Exchangeable handle of a needle tool that a robot stores, picks up and spins. Datum: the face that stops on the robot's holder, z forward.

- Holder: bore 14 mm, 19.2 deep, its mouth opened by 0.8 mm in radius; end face between 15.6 and 17.6 mm diameter. A rubber insert grips from z -4 to -12.5, at any angle of rotation.
- The holder may arrive 3 mm off axis.
- Storage hook: 9 mm thick, slot 7.06 wide, centred at z 10. It holds the tool against pull and push along z.
- Needle: solid steel, 1.2 x 40 mm, grooved near its root; 32 mm must stand free, with its tip at z 68.
- Forces: 6 N push and 3 N pull at the needle, 50 N in a jam at the hook.
- Steam autoclave between uses; saline during use.
- At most 10 g with needle.
- 40 a year.

Steam sterilising rules out most light plastics; PPSU bears it and keeps the tool near 7 g with its needle. At 40 a year I turn it from rod.

The shank is 13.9 x 19 mm, which leaves 0.1 mm in the bore for swelling, and 0.2 mm behind it so that the flange stops first. Its nose tapers by 2.2 mm in radius over 3.8 mm. With the holder's 0.8 mm it finds the bore from 3 mm aside. The shank has no key, since it must enter at any angle.

Two flanges, 16.5 x 5 mm, enclose a neck 7 mm across and 10 long, so the hook has 0.5 mm on each face. In a jam at the hook the neck sees 50 N / 38.5 mm² = 1.3 MPa.

A stem 3.5 mm thick and 16 long carries the needle forward. Its 1.15 mm hole, 8 mm deep, is drilled with the body held by the shank, so the needle runs true. The needle is pressed in hot, and the plastic closes into its grooves.

CAD program (FreeCAD, mm):

```python
"""Tool body. The shoulder that stops on the sleeve is at z = 0, the stem points to +z."""

import FreeCAD as App
import Part
from FreeCAD import Vector

LEAD_IN = 0.3
SLEEVE_BORE = 14
FLANGE_D, FLANGE_L, NECK_D, NECK_L = 16.5, 5, 7, 10
SHANK_D, SHANK_L = SLEEVE_BORE - 0.1, 19  # 0.04 of play is left at the limits, warm and after the autoclave
SHANK_NOSE = (2.2, 3.8)
STEM_D, STEM_L = 3.5, 16
NEEDLE_D = 1.2
NEEDLE_IN = 8
NEEDLE_HOLE = NEEDLE_D - 0.05
STEM_TIP = 2 * FLANGE_L + NECK_L + STEM_L


def turned(profile):
    """A solid of revolution about z from its (radius, z) corners."""
    points = [Vector(r, 0, z) for r, z in profile]
    outline = Part.Face(Part.makePolygon(points + points[:1]))
    return outline.revolve(Vector(0, 0, 0), Vector(0, 0, 1), 360)


def drilled(d, depth):
    """A blind hole down from z = 0, with the point of its drill."""
    return turned([(0, 0), (d / 2, 0), (d / 2, -depth), (0, -depth - 0.3 * d)])


shank, flange, neck, stem = SHANK_D / 2, FLANGE_D / 2, NECK_D / 2, STEM_D / 2
groove, face = FLANGE_L + NECK_L, 2 * FLANGE_L + NECK_L
body = turned([
    (0, -SHANK_L), (shank - SHANK_NOSE[0], -SHANK_L), (shank, SHANK_NOSE[1] - SHANK_L), (shank, 0), (flange, 0),
    (flange, FLANGE_L - LEAD_IN), (flange - LEAD_IN, FLANGE_L), (neck, FLANGE_L), (neck, groove), (flange - LEAD_IN, groove), (flange, groove + LEAD_IN),
    (flange, face), (stem, face), (stem, STEM_TIP - LEAD_IN), (stem - LEAD_IN, STEM_TIP), (0, STEM_TIP),
])
body = body.cut(drilled(NEEDLE_HOLE, NEEDLE_IN).translated(Vector(0, 0, STEM_TIP)))

result = body
Part.show(result)
```
